Each limb of a transformer core is split into two steel stacks with an air duct between them. Three upright spacers per limb hold the duct open: one at each edge and one in the middle. Design the spacer; heights are from the core's underside.

- The duct is 30 mm deep and the limb 115 mm wide.
- The core's top is at 1,020 mm, and the spacers must back the stacks right up to it. A steel plate stands in the duct up to 73 mm; stay clear of it.
- Cooling air rises through the duct. At least half of its width must stay open.
- The stacks are earthed separately, so the spacer must not connect them.
- Near the top, over a height of 115 mm, clamps squeeze the stacks together with 10 kN at each end of the core.
- The core works all day in 40 °C air.
- 2,700 a year.

Depth and height follow from the duct, so width is the main choice. Three spacers of 15 mm leave 70 of the limb's 115 mm open, or 61%. At 20 mm each they would leave 48%, less than the air needs.

Strength allows the narrow bar. If one spacer took the whole 10 kN at the core's top, it would see 10,000 / (15 × 115) = 5.8 MPa, which is little for glass-reinforced plastic.

The section is constant from end to end. Pultruded flat bar, 30 × 15, comes in that form, insulates the two stacks from each other, and only needs sawing to length.

That length is 945 mm. It runs from 2 mm above the steel plate to the top of the core, so one piece backs both the limb and the yoke above it, with no joint between them. The spacer has no holes or notches, and can go in either way up.

The model, in CadQuery:

```python
"""Core spacer, its lower end on z = 0. The heights below are from the floor; the core's underside is at 90."""

import cadquery as cq

CENTRE_Z0 = 65
CENTRE_H = 98
LIMB_W = 115
CORE_DUCT = 30
WINDOW_Z0, WINDOW_H = 205, 790
WINDOW_Z1 = WINDOW_Z0 + WINDOW_H
CORE_Z1 = WINDOW_Z1 + LIMB_W
CORE_SPACER_W, CORE_SPACER_Z0 = 15, CENTRE_Z0 + CENTRE_H + 2
length = CORE_SPACER_W
width = CORE_DUCT
height = CORE_Z1 - CORE_SPACER_Z0

result = cq.Workplane("XY").box(length, width, height, centered=(True, True, False))
```
